The rear axle of a small four-wheeled rover rocks about a lengthwise pivot, and this bracket hangs that pivot from the hull. Measured from the point on the hull's underside directly above the pivot's middle, the pivot axis lies 39 mm down. The pivot is a shoulder screw, 6 mm in diameter with a 60 mm shoulder, whose head and washer must seat on the shoulder's ends without clamping the bracket. Under the head, an undercut 5.64 mm in diameter takes up the first 2 mm of the shoulder. The axle's bush flanges measure 55.6 mm over their faces and must turn freely between the supports. The hull has four M4 clearance holes at (±15, ±12), x lengthwise, and two 3.1 mm holes at (±22, 0) for 3 mm dowels that square the axle. Loads are about 60 N upward and 48 N lengthwise or sideways. It works dry, indoors. The yearly need is 500.

The pivot needs two supports in line, one at each end of the shoulder. A channel folded from 2 mm 5052 provides both in one piece.

Its legs measure 60 mm over their outer faces, the same as the shoulder, so head and washer meet the shoulder and do not draw the legs together. Inside they are 56 mm apart, which leaves 0.2 mm at each bush flange.

The legs taper from 40 mm wide at the top to about 20 mm below the eye, following the bending moment. If one leg takes the whole 48 N lengthwise, its root sees 48 x 39/(40 x 2²/6) = 70 MPa, well within this alloy. Sideways the leg is loaded in its own plane, where it is stiffer.

The 6 mm pivot holes and the 3 mm dowel holes are reamed, because they set the axle's direction. Pressed-in M4 nuts let the screws go in from above the hull. The rear pivot hole has a small lead-in for the shoulder.

With the screw as it stands, the rear leg does not guide the shoulder. The undercut takes up the leg's whole 2 mm, so the screw has 6 - 5.64 = 0.36 mm of play there, and the axle can stand 0.18° out of square to either side. A thicker leg would reach past the undercut, but the bush flange turns only 0.2 mm away. The screw's designer is therefore asked for a turned screw of the same sizes without the undercut: 6 mm in diameter right up to the head, with a corner radius of at most 0.3 mm. The rear hole's lead-in, 0.3 mm at 45°, clears that radius. The screw must be changed before the bracket is made.

CAD program (CadQuery, mm):

```python
"""Rocker hanger, drawn where it sits in the rover: x forward, y to the left, z up from the floor.

The brief's datum on the hull's underside is at (ROCKER_X, 0, 76.5).
"""

import math
import cadquery as cq

HULL_T = 2
HULL_TOP = 78.5
CLINCH_HOLE = {3: 4.2, 4: 5.4, 5: 6.4}
FRONT_X = 96.5
WHEELBASE = 210
WHEEL_R = 37.5
REAR_X = FRONT_X - WHEELBASE
MOTOR_OFF = 7
REAR_CLOCK = -30
ROCKER_X = REAR_X + MOTOR_OFF * math.cos(math.radians(REAR_CLOCK))
PIVOT_EYE = 10
PIVOT_D = 6
PIVOT_L = 60
LEAD_IN = 0.3
HANGER_W, HANGER_REAR, HANGER_FRONT = 40, ROCKER_X - PIVOT_L / 2, ROCKER_X + PIVOT_L / 2  # as long as the shoulder
DOWELS = [(ROCKER_X + i * 22, 0) for i in (-1, 1)]
DOWEL_D = 3
HANGER_SCREWS = [(ROCKER_X + i * 15, j * 12) for i in (-1, 1) for j in (-1, 1)]


def bent_block(length, height, r):
    """Block standing on the hip line, its two upper edges across the hanger rounded to r."""
    return (
        cq.Workplane("XY", origin=(ROCKER_X, 0, hip))
        .box(length, HANGER_W, height, centered=(True, True, False))
        .edges("|Y and >Z")
        .fillet(r)
    )


rear, front, top = HANGER_REAR, HANGER_FRONT, HULL_TOP - HULL_T
hip = top - 12

# Folded sheet: bends have the inside radius HULL_T
channel = bent_block(front - rear, top - hip, 2 * HULL_T).cut(
    bent_block(front - rear - 2 * HULL_T, top - hip - HULL_T, HULL_T)
)

leg = (
    cq.Workplane("YZ", origin=(rear, 0, 0))
    .polyline([
        (-HANGER_W / 2, hip),
        (-PIVOT_EYE, WHEEL_R - PIVOT_EYE),
        (PIVOT_EYE, WHEEL_R - PIVOT_EYE),
        (HANGER_W / 2, hip),
    ])
    .close()
    .extrude(HULL_T)
    .edges("|X and <Z")
    .fillet(8)
)

hanger = channel.union(leg).union(leg.translate((front - HULL_T - rear, 0, 0)))

# H7 for the shoulder, which must be full up to the head; the lead-in clears its corner radius
hanger = (
    hanger.copyWorkplane(cq.Workplane("ZY", origin=(rear, 0, 0)))
    .pushPoints([(WHEEL_R, 0)])
    .cskHole(PIVOT_D, PIVOT_D + 2 * LEAD_IN, 90, HULL_T)
)
hanger = (
    hanger.copyWorkplane(cq.Workplane("YZ", origin=(front, 0, 0)))
    .pushPoints([(0, WHEEL_R)])
    .hole(PIVOT_D, HULL_T)
)
for places, d in ((HANGER_SCREWS, CLINCH_HOLE[4]), (DOWELS, DOWEL_D)):
    hanger = (
        hanger.copyWorkplane(cq.Workplane("XY", origin=(0, 0, top)))
        .pushPoints(places)
        .hole(d, HULL_T)
    )

result = hanger
```
